Split one hose into three on a spraying drone. The pump delivers up to 5 L/min at 3 bar; from your part, hoses run to the right, the far and the near arm, while the feed arrives from the left.

It hangs under a level 3 mm plate, on two M3 screws 30 mm apart; take the midpoint between them, on the plate's underside, as datum. The screw line runs from near to far. Batteries below leave 50 mm of height. All hoses use straight push-in fittings with a G1/8 stud, 6 mm long, and a 13 mm hexagon that seats on a flat.

The liquid is pesticide mix, sometimes gritty, and it must not collect in dead corners for long. There is no load beyond the hoses' tug. 100 a year.

Two straight holes that cross in the middle make all four connections, so nothing has to be plugged afterwards. They run at 45° to the screw line, which keeps the hoses clear of the screws: 4 mm of material remains between each screw hole and the nearest port.

The feed enters at one end of the larger hole, 7 mm wide, where 5 L/min moves at about 2.2 m/s. The crossing hole is 6 mm.

The body is a 44 mm round with four flats, 40 mm apart, on which the fittings seat. It is 22 mm high, with the ports 12 mm below the plate. Two 3.4 mm holes run right through for the screws.

Acetal stands up to the mix, threads well and does not corrode. At 100 a year it is milled from plate, with the ports drilled in a jig; a mould would not pay.

The part in build123d (millimetres):

```python
"""Manifold."""

from functools import cache
from build123d import *

CLEAR = {3: 3.4, 4: 4.5, 5: 5.5}
PORT_D = 9.73
PORT_CORE = 8.8
PORT_L = 6
MANIFOLD_D = 44
MANIFOLD_H = 22
MANIFOLD_FLAT = 20
MANIFOLD_PORT_Z = -12
MANIFOLD_SCREW = 15
MANIFOLD_WAYS = (7, 6)
DOWN = (Align.CENTER, Align.CENTER, Align.MAX)
ALONG_X = Rot(0, 90, 0)
DIAGONALS = [Rot(0, 0, 45 + 90 * k) for k in range(4)]


def bore(d, depth):
    Cylinder(d / 2, depth, align=DOWN, mode=Mode.SUBTRACT)


MANIFOLD_SCREWS = [(0, s * MANIFOLD_SCREW) for s in (-1, 1)]


def port():
    """A G1/8 port for a push-in fitting."""
    bore(PORT_D, PORT_L + 2)
    bore(PORT_CORE, PORT_L + 4)


MANIFOLD_PORTS = [q * Pos(MANIFOLD_FLAT, 0, MANIFOLD_PORT_Z) * ALONG_X for q in DIAGONALS]


def manifold_outline():
    with BuildSketch() as outline:
        Circle(MANIFOLD_D / 2)
        Rectangle(2 * MANIFOLD_FLAT, 2 * MANIFOLD_FLAT, rotation=45, mode=Mode.INTERSECT)
    return outline.sketch


@cache
def make_manifold():
    with BuildPart() as manifold:
        extrude(manifold_outline(), -MANIFOLD_H)
        with Locations(*MANIFOLD_PORTS):
            port()
        for at, d in zip(MANIFOLD_PORTS, MANIFOLD_WAYS):
            with Locations(at):
                bore(d, 2 * MANIFOLD_FLAT)
        with Locations(*MANIFOLD_SCREWS):
            Hole(CLEAR[3] / 2)
    return manifold.part


result = make_manifold()
```
